- Job: joins the foot of a monitor arm, on top of the desk, to a clamping jaw below it, round the desk's back edge.
- Datum: the upright's front face, and the underside of the foot plate.
- Foot plate: it has a hollow underneath, 5 mm deep, with a flat roof 55 mm wide that runs 85 mm forward from the datum. Further forward than 6 mm, nothing may stand lower than the hollow.
- A post stands on the plate, its axis 25 mm in front of the datum. Three countersunk M6 screws hold it from below, on a 17 mm circle at 0, 115 and 245 degrees from the front.
- Jaw: 38 mm wide, bolted against the front face with M6 screws from behind. Its threads lie 11.5 and 41.5 mm above its inside corner. That corner must sit either 60 or 90 mm below the foot plate.
- Load: the jaw is pushed down with 1250 N, 28 mm in front of the datum.
- Room behind the datum: 10 mm, without screw heads.
- 60,000 a year.

I make it as one steel angle, S355, 5 mm thick. Its top leg is as thick as the hollow is deep, and is welded along its edges to the foot plate, which it stiffens. It runs 80 mm forward, and widens from 43 to 54 mm beside the post, where the three countersunk holes take metal out.

The two jaw positions differ by 30 mm, the same as the jaw's thread spacing. Three 6.6 mm holes at 30 mm pitch therefore serve both, with the middle one shared.

The weakest place is an open hole: 1250 N × 30.5 mm / 152 mm³ = 250 MPa, against 355 at yield. That leaves a reserve of about 1.4, so the clamp must not be overtightened.

Two darts pressed into the bend stiffen the corner. Blanking, bending and piercing are done in dies; the countersunk holes are drilled in a jig.

The model, in CadQuery:

```python
"""Upright. Its leg is welded along both edges under the base plate, which it stiffens; it is widest beside the post.

Drawn upside down: y = 0 and z = 0 are the brief's two datum faces, +z points down in use and -y forward.
"""

from math import cos, radians, sin
import cadquery as cq

CLAMP_W, CLAMP_T, CLAMP_R = 43, 5, 5
DART_X, DART_R, DART_RISE, DENT_R = 10, 7, 4, 3
JAW_Z = 49
CLAMP_HOLE_Z, CLAMP_HOLE_PITCH, M6_CLEAR, M6_SINK = 60.5, 30, 6.6, 13.5
UPRIGHT_Y = 25
UPRIGHT_LEG = 80
UPRIGHT_LEG_W = 54
BASE_Z = 139
POST_PCD = 17
UPRIGHT_H = BASE_Z - JAW_Z + CLAMP_T
POST_HOLES = [(POST_PCD / 2 * sin(radians(a)), -POST_PCD / 2 * cos(radians(a))) for a in (0, 115, 245)]  # uneven, so that the post fits one way only
CLAMP_HOLES = [CLAMP_HOLE_Z + i * CLAMP_HOLE_PITCH for i in range(3)]


def mirrored(half):
    """A whole outline from its corners on the +x side."""
    return half + [(-x, y) for x, y in half[::-1] if x]


def clamp_angle(leg, width, height):
    """Bent plate with two darts; its inside corner is the x axis, one leg points to -y and the other to +z."""
    t, r = CLAMP_T, CLAMP_R
    plate = (
        cq.Workplane("YZ")
        .moveTo(-leg, 0)
        .lineTo(-r, 0)
        .tangentArcPoint((r, r))
        .lineTo(0, height)
        .lineTo(t, height)
        .lineTo(t, r)
        .tangentArcPoint((-r - t, -r - t))
        .lineTo(-leg, -t)
        .close()
        .extrude(width / 2, both=True)
        .edges("|Y and >Z").fillet(6)
        .edges("|Z and <Y").fillet(10)
    )
    across = cq.Plane(origin=(0, 0, 0), xDir=(1, 0, 0), normal=(0, -1, -1))
    inside = cq.Workplane("XY").box(width, 40, 40, centered=(True, False, False)).translate((0, -40, 0))
    darts = (
        cq.Workplane(across)
        .pushPoints([(x, DART_RISE - DART_R) for x in (-DART_X, DART_X)])
        .circle(DART_R)
        .extrude(12, both=True)
        .intersect(inside)
    )
    dents = (
        cq.Workplane(across)
        .pushPoints([(x, DART_RISE - t - DENT_R) for x in (-DART_X, DART_X)])
        .circle(DENT_R)
        .extrude(15, both=True)
    )
    return plate.union(darts).cut(dents)


wings = (
    cq.Workplane("XY")
    .polyline(mirrored([
        (CLAMP_W / 2, -CLAMP_R - 1),
        (UPRIGHT_LEG_W / 2, -CLAMP_R - 6),
        (UPRIGHT_LEG_W / 2, -2 * UPRIGHT_Y),
        (CLAMP_W / 2, 12 - UPRIGHT_LEG),
    ]))
    .close()
    .extrude(-CLAMP_T)
    .edges("|Z").edges(">>Y[-2]").fillet(5)
    .edges("|Z").edges("<<Y[-2]").fillet(20)
)

upright = (
    clamp_angle(UPRIGHT_LEG, CLAMP_W, UPRIGHT_H)
    .union(wings)
    .copyWorkplane(cq.Workplane("XZ"))
    .pushPoints([(0, BASE_Z - z) for z in CLAMP_HOLES])
    .hole(M6_CLEAR)
    .copyWorkplane(cq.Workplane("XY"))
    .pushPoints([(x, y - UPRIGHT_Y) for x, y in POST_HOLES])
    .cskHole(M6_CLEAR, M6_SINK, 90, depth=CLAMP_T + 1)
)

result = upright
```
